In a 10 kV switch, a shaft swings three earthing knives through 90° by hand; 40 shafts are needed a year. Measured along it from the middle knife, it turns in bronze bushes of 25.06 mm bore, from 363.5 to 383.5 mm on both sides. The knives are welded on at -220, 0 and +220, each with an 11.9 mm spigot that goes into the shaft. A crank's hub, 25 mm bore, sits from -384 to -414 and is held by an 8 mm spring pin at -394. Seen from the plus end and counted anticlockwise, the knives' spigots lie at 90° and the pin at 35°. An arm is welded round the shaft just inside the minus bush. If a knife jams, hand and spring together bring 125 N m. The air is indoor, but can condense.

This is a plain bar with four cross holes. I saw it from S355 round, grind it to 24.94 mm and zinc-plate it after welding. The bushes then have 0.12 mm of play, which suits a slow hand movement.

It is 800 mm long. The minus end runs to 415 mm and fills the crank's hub. The plus end stops at 385 mm, just outside its bush, as nothing is fitted there. No shoulders are needed, because the hub and the welded arm trap the minus bush between them.

Three 12 mm holes go right through, so each knife's spigot is located squarely before it is welded. The 8 mm hole for the pin is turned 55° from them, which sets the crank's angle without adjustment.

The 12 mm holes weaken the shaft most. They leave a torsional modulus of about 1800 mm³, so 125 N m gives 69 MPa, about a third of what S355 bears in shear. The bending that a jammed knife adds is still to be checked.

The model, in OpenSCAD:

```openscad
// Upper shaft.

$fn = 96;

CHEEK_X = 380;
HV_POLE = 220;
HV_POLES = [-HV_POLE, 0, HV_POLE];
SHAFT_D = 25;
SHAFT_PLAY = 0.06;
SHAFT_L = 830;
CRANK_HUB = 30;
HUB_D = 50;
CROSS_PIN = 8;
CROSS_PIN_Z = 10;
CRANK_X = CHEEK_X + 4;
UPPER_ANGLE = 305;
UPPER_CRANKS = [[-CRANK_X - CROSS_PIN_Z, UPPER_ANGLE]];
KNIFE_SPIGOT = 12;

// For a crank's spring pin, square to the crank.
module cross_hole(z, degrees = 0, d = CROSS_PIN) {
    translate([0, 0, z])
        rotate([0, 90, degrees + 90])
            cylinder(d = d, h = 2 * HUB_D, center = true);
}

module shaft(span, cranks) {
    difference() {
        translate([0, 0, span[0]])
            cylinder(d = SHAFT_D - SHAFT_PLAY, h = span[1] - span[0]);
        for (crank = cranks)
            cross_hole(crank[0], crank[1]);
    }
}

difference() {
    shaft([-SHAFT_L / 2, SHAFT_L / 2 - CRANK_HUB], UPPER_CRANKS);
    for (z = HV_POLES)
        cross_hole(z, 0, KNIFE_SPIGOT);
}
```
